Each mower has three swinging blades on a disc that turns at 2,200 rpm. Each blade needs a pivot that stays in the disc for life: 300,000 a year.

Measure down from the disc's lower face, in mm.

- Disc: glass-filled nylon, with a 5.96 hole through a boss whose top is 7 above that face.
- Blade: hardened steel, 0.6 thick, hole 6.3. It must swing freely just under the disc and pulls outward with 12 N.
- Below it, a plastic holder keeps the blades on. It turns by 12° to hook in: its 1.8 thick web, from 2.6 to 4.4 down, has a slot 4.6 wide that ends in a 6.6 keyhole.
- Nothing may hang lower than 7, or stand more than 8 above the boss.
- Wet grass, sand, stones.

A hard blade rubs on this pivot in sand and wet, so it is stainless 420, hardened. At 300,000 a year the head is upset cold in one blow and little metal is wasted; only the groove is turned.

The pin is pressed in from above, as its shank is 0.04 mm larger than the hole. Its head, 10 mm across and 1.8 mm thick, bears on the boss, so the pin cannot fall out downward. A press of 0.04 mm alone will not last in nylon, which creeps and swells when wet, so a straight knurl under the head bites into the nylon and keeps the pin from turning. It is rolled before hardening and is 4 mm long. Its 38 teeth are 6.2 mm across the crests, so they bite 0.12 mm into the wall of the hole, and the grooves between them take up nearly half of the nylon that they push aside; the rest stretches the boss, no more than the plain shank does. The plain shank below the knurl enters first and guides the pin.

The shank is 6 mm, which leaves the blade 0.3 mm of play. It keeps that full diameter down to 2.4 mm below the disc, so the blade never runs on an edge of the groove. The groove runs from there to 4.4 mm, with a 4 mm neck for the 4.6 mm slot. Below it a 1.6 mm foot of full diameter carries the holder and passes its keyhole. The pin ends 6 mm down, with a small chamfer.

CAD program (build123d, mm):

```python
"""Blade pin."""

import functools
import math
from build123d import *

PIN_D = 6
PIN_NECK = 4
DISC_Z = 51
HOLDER_Z = 46.6
HOLDER_WEB = 1.8


def outline(corners, z=0, grow=0):
    """A wire of lines and arcs at height z (a number, or a function of x and y), set out by grow."""
    points = [Vector(x, y) for x, y, _ in corners]
    way = math.copysign(1, sum(a.cross(b).Z for a, b in zip(points, points[1:] + points[:1])))
    turns = []
    for k, (point, corner) in enumerate(zip(points, corners)):
        a, b = (point - points[k - 1]).normalized(), (points[(k + 1) % len(points)] - point).normalized()
        angle = math.atan2(a.cross(b).Z, a.dot(b))
        out = Vector(a.Y + b.Y, -a.X - b.X).normalized() * way
        point, convex = point + out * (grow / math.cos(angle / 2)), math.copysign(1, angle * way)
        radius = max(corner[2] + grow * convex, 0.3) if corner[2] else 0
        run = radius * math.tan(abs(angle) / 2)
        spots = [point - a * run, point - out * (convex * radius * (1 / math.cos(angle / 2) - 1)), point + b * run] if radius else [point]
        turns.append([Vector(p.X, p.Y, z(p.X, p.Y) if callable(z) else z) for p in spots])
    edges = []
    for turn, following in zip(turns, turns[1:] + turns[:1]):
        edges += [Edge.make_three_point_arc(*turn)] if len(turn) == 3 else []
        a, b = turn[-1], following[0]
        middle = (a + b) / 2
        edges.append(Edge.make_bezier(a, (middle.X, middle.Y, 2 * z(middle.X, middle.Y) - middle.Z), b) if callable(z) else Edge.make_line(a, b))
    return Wire(edges)


def turned(*profile):
    """A profile of (radius, z), revolved about z."""
    return Solid.revolve(Face(Plane.XZ * outline([(*p, 0)[:3] for p in profile])), 360, Axis.Z)


def join(*features):
    add([s for f in features for s in (f if isinstance(f, list) else [f])])


PIN_TOP = DISC_Z + 7
PIN_HEAD, PIN_HEAD_T, PIN_FOOT, PIN_GROOVE = 10, 1.8, HOLDER_Z - 1.6, (HOLDER_Z, HOLDER_Z + HOLDER_WEB + 0.2)
KNURL_D, KNURL_L, KNURL_TEETH = 6.2, 4, 38  # straight, pitch 0.5; rolling sinks the grooves as far as it raises the crests


@functools.cache
def make_blade_pin():
    """Its head bears on z = 0, the boss's top, 7 above the disc's lower face. It is knurled under the head; the blade swings on the full diameter, above the groove."""
    foot, low, high = (z - PIN_TOP for z in (PIN_FOOT, *PIN_GROOVE))
    teeth = [((KNURL_D / 2, PIN_D - KNURL_D / 2)[k % 2], math.pi * k / KNURL_TEETH) for k in range(2 * KNURL_TEETH)]  # crests and grooves by turns: radius, angle
    knurl = outline([(r * math.cos(a), r * math.sin(a), 0) for r, a in teeth], -KNURL_L)
    with BuildPart() as pin:
        join(turned((0, foot), (PIN_D / 2 - 0.3, foot), (PIN_D / 2, foot + 0.3), (PIN_D / 2, low), (PIN_NECK / 2, low), (PIN_NECK / 2, high), (PIN_D / 2, high), (PIN_D / 2, -KNURL_L), (PIN_NECK / 2, -KNURL_L), (PIN_NECK / 2, 0), (PIN_HEAD / 2, 0, 0.3), (PIN_HEAD / 2, PIN_HEAD_T, 0.5), (0, PIN_HEAD_T)))
        join(Solid.extrude(Face(knurl), (0, 0, KNURL_L + 0.5)))  # it runs on into the head
    return pin.part


result = make_blade_pin()
```
